Needed: 300,000 a year of the rigid eye cup for swimming goggles, the one on the right seen from the front. Datum: mid-nose, level with the window's front; x outward, y toward the face, z up.

- A soft frame grips the rim, which runs through (x,z): (41.5,-17) (56,-15) (67.5,-7) (70.5,2) (68,11) (57.5,16) (44,17) (31.5,14.5) (22,10) (18.5,3) (22,-6) (30.5,-14). Its groove is 1.3 mm wide, from y=4.15+(x-22)²/106, with its floor 1.2 mm outside that curve.
- At the nose, the frame offers an upright soft strip to pull on: nose side at x=14.65, free to be caught between y=1.45 and 3.85. The pocket beyond it ends at x=13.25 and is 6.7 mm high about z=2; it is soft, and what fills it should be 0.15 mm oversize on every side.
- A strap, 11 x 1.2 mm, turns back at x=74.3, y=17.1, z=2, pulling outward with up to 40 N.
- Pupils at x=28 to 36; undistorted view, less glare, no fog.
- Pool and sea water, sun, 60 °C.

A clear, tough cup with a hook and a strap bar in one piece points to injection-moulded polycarbonate, tinted blue against glare and lacquered inside against fog.

The window is flat and 2 mm thick throughout, so it should not distort. Its clear part starts near x = 21, 7 mm inboard of the nearest pupil. The 1.6 mm side wall deepens from 4 mm at the nose to 26 mm at the temple to reach the curved rim. There a flange 1.6 mm thick stands out 1.7 mm, oversize for the groove on purpose; its rear edge is rounded as a lead-in.

A soft groove alone would let go at the nose, so a hook 7 mm high reaches round the strip, and its barb keeps the strip from sliding off. The 7 x 2 mm tab sees about 30 MPa at 40 N.

The strap turns round a 3 mm bar between two thick arms. Across the 11.5 mm slot, 40 N gives 22 MPa.

CAD program (FreeCAD, mm):

```python
"""Right lens."""

import FreeCAD as App
import Part
from FreeCAD import Vector
import math

window_outline = [(41.5, -16.5), (54.5, -14), (64, -7), (67.5, 3), (64.5, 10.5), (56, 15), (44, 16.5), (32, 14), (22.5, 9.5), (19, 3), (22.5, -5.5), (31, -13.5)]
rim_outline = [(41.5, -17), (56, -15), (67.5, -7), (70.5, 2), (68, 11), (57.5, 16), (44, 17), (31.5, 14.5), (22, 10), (18.5, 3), (22, -6), (30.5, -14)]
wrap_x, wrap_r = 22, 53  # the rims curve back round the face from wrap_x, at first with this radius
axis_z = 2  # height of the middle of the hook, lug and strap
draft = 1.5
window_t, wall = 2, 1.6
edge_r = 0.6
flange_y, flange_t, flange_out = 4, 1.6, 1.7
flange_back = flange_y + flange_t
barb_x, barb_w, hook_h, hook_tip = 16.4, 1.6, 7, -0.1  # the hook's barb shows at the front of the bridge
hook_t, barb_t, hook_r = 1.7, 1.7, 0.5
hook_x = barb_x - barb_w - hook_t  # the nose side of its stem
tab_front, tab_back, tab_root = 3.7, 5.7, 24
lug_bar, lug_bar_d = (74.3, 17.1), 3  # the strap turns round it
lug_rows = [(59, 2.5, 19.9, axis_z, 11, 1.5), (63, 4.5, 19.7, axis_z, 10.9, 1.5), (67, 8.5, 19.4, axis_z, 10.5, 1.5), (70, 12.2, 19.2, axis_z, 10, 1.5),
            (73, 14.4, 19, axis_z, 9.1, 1.4), (75.2, 15.3, 18.7, axis_z, 8.1, 1.2), (76.2, 16.1, 18.1, axis_z, 7.2, 0.8)]
tail_w = 11
slot_h = tail_w + 0.5  # in the lugs


def wrap(x):
    return (x - wrap_x) ** 2 / (2 * wrap_r)


def spline(points, start, end):
    """A cubic spline through points at parameters 0, 1, 2 and so on, with the given derivatives at its ends."""
    first, last = points[0] + start * (1 / 3), points[-1] - end * (1 / 3)
    # the poles between follow from a tridiagonal system
    inner = [point * 12 for point in points[1:-1]]
    inner[0] = inner[0] - first * 3
    inner[-1] = inner[-1] - last * 3
    pivots = [7.0] + [8.0] * (len(inner) - 2) + [7.0]
    for k in range(1, len(inner)):
        factor = 2 / pivots[k - 1]
        pivots[k] -= 2 * factor
        inner[k] = inner[k] - inner[k - 1] * factor
    inner[-1] = inner[-1] * (1 / pivots[-1])
    for k in reversed(range(len(inner) - 1)):
        inner[k] = (inner[k] - inner[k + 1] * 2) * (1 / pivots[k])
    poles = [points[0], first] + inner + [last, points[-1]]
    knots = [float(k) for k in range(len(points))]
    mults = [4] + [1] * (len(points) - 2) + [4]
    curve = Part.BSplineCurve()
    curve.buildFromPolesMultsKnots(poles, mults, knots, False, 3)
    return curve.toShape()


def loop(blend, out, y):
    """A closed line round the eye, moved outward by out and back by y. blend: -1 the flat window, 0 the rim."""
    outline = window_outline if blend < 0 else rim_outline
    base = [Vector(x, 0, z) for x, z in outline]
    points = []
    for before, point, after in zip(base[-1:] + base, base, base[1:] + base[:1]):
        point = point + Vector(0, 1, 0).cross(after - before).normalize() * out
        points.append(point + Vector(0, y + wrap(point.x) * (1 + blend), 0))
    low, high = ((points[k + 1] - points[k - 1]) * 0.5 for k in (0, 6))
    return Part.Wire([spline(points[:7], low, high), spline(points[6:] + points[:1], high, low)])


def skin(*bands):
    """A solid lofted through bands of loops, each going on from the one before, with two flat ends."""
    runs = [[loop(*row) for row in run] for run in (bands[0], *([a[-1], *b] for a, b in zip(bands, bands[1:])))]
    # only the sides of each loft, without its flat ends
    faces = [face for run in runs for face in Part.makeLoft(run, False).Faces]
    ends = [Part.Face(runs[0][0]), Part.Face(runs[-1][-1])]
    shell = Part.Compound(faces + ends)
    shell.sewShape()
    solid = Part.Solid(shell.Shells[0])
    if not solid.isValid():
        solid.fix(1e-7, 1e-7, 1)
    return solid


def rounded(points, radius):
    """A closed flat outline with all its corners rounded."""
    points = [Vector(*point) for point in points]
    corners = []
    for before, point, after in zip(points[-1:] + points, points, points[1:] + points[:1]):
        to_before = (before - point).normalize()
        to_after = (after - point).normalize()
        half_angle = to_before.getAngle(to_after) / 2
        reach = radius / math.tan(half_angle)
        middle = (to_before + to_after).normalize() * (radius / math.sin(half_angle) - radius)
        corners.append((point + to_before * reach, point + middle, point + to_after * reach))
    edges = []
    for corner, following in zip(corners, corners[1:] + corners[:1]):
        edges.append(Part.Arc(*corner).toShape())
        edges.append(Part.LineSegment(corner[2], following[0]).toShape())
    return Part.Wire(edges)


def wing(rows):
    """A body lofted along x through rounded sections, with draft toward the front."""
    sections = []
    for x, front, back, z, half, radius in rows:
        narrow = half - (back - front) * math.tan(math.radians(draft))
        sections.append(rounded([(x, front, z - narrow), (x, back, z - half), (x, back, z + half), (x, front, z + narrow)], radius))
    return Part.makeLoft(sections, True, False, False, 8)


def hook():
    """The tab at the nose end of the flange, its stem turned forward and its barb back toward the cup."""
    stem, under_barb = hook_x + hook_t, hook_tip + barb_t
    side = [(hook_x, tab_back), (hook_x + 0.1, hook_tip + 0.7 * barb_t), (stem, hook_tip), (barb_x, hook_tip), (barb_x, under_barb),
            (stem, under_barb), (stem, tab_front), (tab_root, tab_front), (barb_x + 1, tab_back)]
    outline = rounded([(x, y, axis_z - hook_h / 2) for x, y in side], 1.4 * hook_r)
    body = Part.Face(outline).extrude(Vector(0, 0, hook_h))
    return body.makeFillet(hook_r, [edge for edge in body.Edges if edge.BoundBox.ZLength < hook_h / 2])


def cup_room():
    """The inside of the cup, out to the middle of its wall."""
    return skin([(-1, -wall / 2, window_t / 2), (0, -wall / 2, flange_back)], [(-1, -wall / 2, 50)])


def make_right_lens():
    bar_x, bar_y = lug_bar
    half = slot_h / 2
    wide = half + 20 * math.tan(math.radians(draft))
    side = [(bar_y - 20, -wide), (bar_y, -half), (bar_y + 5, -half), (bar_y + 5, half), (bar_y, half), (bar_y - 20, wide)]
    outline = Part.makePolygon([Vector(bar_x - 20, y, axis_z + z) for y, z in side + side[:1]])
    slot = Part.Face(outline).extrude(Vector(40, 0, 0))
    bar = Part.makeCylinder(lug_bar_d / 2, slot_h + 1, Vector(bar_x, bar_y, axis_z - (slot_h + 1) / 2))
    lug_and_hook = wing(lug_rows).cut(slot).fuse(bar).fuse(hook()).cut(cup_room())
    lens = skin([(-1, -edge_r, 0), (-1, -0.3 * edge_r, 0.3 * edge_r), (-1, 0, edge_r)],  # edge of the window
                [(0, 0, flange_y)],  # side wall
                [(0, flange_out, flange_y)], [(0, flange_out, flange_back - edge_r)],  # flange
                [(0, flange_out - 0.3 * edge_r, flange_back - 0.3 * edge_r), (0, flange_out - edge_r, flange_back)],  # its lead-in
                [(0, -wall, flange_back)], [(-1, -wall, window_t + edge_r)],  # inside of the wall
                [(-1, -wall - 0.3 * edge_r, window_t + 0.3 * edge_r), (-1, -wall - edge_r, window_t)])
    return lens.fuse(lug_and_hook).removeSplitter()


result = make_right_lens()
Part.show(result)
```
